On a short circuit, a magnet in each breaker pole pulls an iron flap and so turns the plastic trip bar. Design the flap.

Datum is the bar's axis. The magnet is bent from strip 1.2 mm thick and 14 high. Its two pole faces reach out to 13 mm on either side of the centre line, from 7.5 to 21.5 mm below the axis. With the flap pulled in, they lie 0.6 mm in front of the axis; at rest the flap hangs 12° away.

The bar is moulded round the flap's upper edge. Its boss there is 27.6 wide, 5.2 thick, and ends 5 mm below the axis. On the middle pole the boss also holds a steel catch, a flat plate 10 wide on the centre line, from 1.1 to 2.3 mm below the axis; the flap must not touch it. The flap must never work loose. On the middle pole a latch swings near: leave a space 6 wide and 2.5 high on the centre line at the poles' lower edge.

All poles use one pattern, three a unit: 9,000 a year.

The flap closes the magnet's circuit, so it needs soft iron of at least the magnet's section. I blank it from 1.2 mm DC01 and zinc plate it. At 9,000 a year a small blanking tool pays.

The 1.2 mm sheet lies centred on the axis, which puts its face at 0.6, flat on the poles when pulled in. It is 25 mm wide and reaches 21.5 mm down, so it covers the pole faces almost fully. On the centre line 15.5 mm of height remains: 15.5 x 1.2 = 18.6 mm², against the magnet's 16.8.

Two horns rise into the boss and flare outward as a dovetail. Once the plastic has set round them, the flap cannot pull out. They end 1.2 mm below the axis. Between them the edge stays 3 mm below it, which leaves 0.7 mm of plastic under the catch.

The lower edge is arched by 3 mm, 13 mm wide at the mouth and 7 at the top, which leaves the latch its room.

The part in FreeCAD (millimetres):

```python
"""Armature. Its dovetail is moulded into the trip bar; the arch keeps it away from the latch."""

import math

import FreeCAD as App
import Part
from FreeCAD import Vector


def mirrored(*half):
    return *[(-p[0], *p[1:]) for p in half[::-1]], *half


CASE_SPLIT = 64
MAGNET_T = 1.2
MAGNET_Z = (42.5, 56.5)
TRIP_AT = (46, CASE_SPLIT)
ARMATURE_HALF, ARMATURE_BOSS = 12.5, (13.8, -5)         # the boss's half width and foot


def outline(*points, y=0):
    """A polygon in (x, z) at y; the third number rounds that corner."""
    corners = [Vector(p[0], y, p[1]) for p in points]
    arcs = []
    for i, corner in enumerate(corners):
        r = points[i][2]
        back = (corners[i - 1] - corner).normalize()
        ahead = (corners(i + 1) if callable(corners) else corners[(i + 1) % len(corners)]) - corner
        ahead.normalize()
        half_angle = back.getAngle(ahead) / 2
        reach = r / math.tan(half_angle)
        middle = (back + ahead).normalize() * (r / math.sin(half_angle) - r)
        arcs.append((corner + back * reach, corner + middle, corner + ahead * reach))
    edges = []
    for i, arc in enumerate(arcs):
        edges.append(Part.LineSegment(arcs[i - 1][2], arc[0]).toShape())
        edges.append(Part.Arc(*arc).toShape())
    return Part.Face(Part.Wire(edges))


low, neck = MAGNET_Z[0] - TRIP_AT[1], ARMATURE_BOSS[1]
shape = mirrored((3.5, low + 3, 2), (6.5, low, 1), (ARMATURE_HALF, low, 1), (ARMATURE_HALF, neck + 0.8, 0.6), (8.5, neck + 0.8, 0.7), (10.5, -1.2, 0.6), (6.5, -1.2, 0.6), (5.5, neck + 2, 0.7))

result = outline(*shape, y=-MAGNET_T / 2).extrude(Vector(0, MAGNET_T, 0))
Part.show(result)
```
